- Keeps a thin thermocouple pin from touching the metal round it on its way through a vacuum feedthrough. A touch would falsify the temperature reading.
- 400 are needed a year, two in each product.
- Datum: the vacuum face of the ceramic disc in which the pin is fixed.
- Pin: 0.8 mm wire, straight for 96.6 mm from the datum. There it cranks sideways and ends in an eye. The pin is threaded in from the eye's end before it is fixed.
- Surroundings: a steel tube's wall comes to 2.4 mm from the pin's axis, and the next pin's axis is 4.6 mm away. At 95.4 mm from the datum, the end of the next pin's M2 clamp screw comes to 1.96 mm from this pin's axis.
- Load: only its own weight and handling. It must stay in place with the cell at any slant.
- Environment: 1e-10 mbar, bake at 250 °C, no trapped gas.

A bare 0.8 mm wire almost 100 mm long bends easily, and the tube wall is only 2 mm from its surface. A rigid alumina sleeve covers it. Alumina insulates, and it gives off almost no gas in the bake.

The section is the same from end to end, so the sleeve is extruded, fired and cut to length. The 1 mm bore leaves 0.2 mm of play on the wire, which allows for scatter in firing and a slight bow. Both ends are open, so the gap round the wire can be pumped out.

The outside is 3.2 mm. That gives a 1.1 mm wall, stout enough to handle, and leaves 0.8 mm to the steel tube and 0.36 mm to the end of the clamp screw, so the sleeve should not be made much thicker.

At 96.4 mm long, the sleeve covers the straight run and stops 0.2 mm short of the crank. The disc at one end and the crank at the other trap it, so it needs no fastening and cannot slide off when the cell is tilted.

CAD program (CadQuery, mm):

```python
"""Plus sleeve."""

import cadquery as cq

MINI_T = 7.5
MINI_SEAT = 4.5
JOINT_Z, JOINT_GAP = -43.3, 0.2
MINI_BACK = JOINT_GAP / 2 + MINI_T
BODY_Z = JOINT_Z - MINI_BACK + MINI_SEAT
TC_BODY_L = 38
INSULATOR_T = 4
SEAL_L = 8
SEAL_SEAT = 0.5
TC_SEAL_Z = BODY_Z - TC_BODY_L + SEAL_SEAT - SEAL_L
TC_INSULATOR_Z = TC_SEAL_Z + INSULATOR_T
TC_SLEEVE_D = 3.2
TC_SLEEVE_BORE = 1
LONG_SLEEVE_Z = 8.5
d = TC_SLEEVE_D
bore = TC_SLEEVE_BORE
length = LONG_SLEEVE_Z - TC_INSULATOR_Z

result = cq.Workplane("XY").circle(d / 2).circle(bore / 2).extrude(length)
```
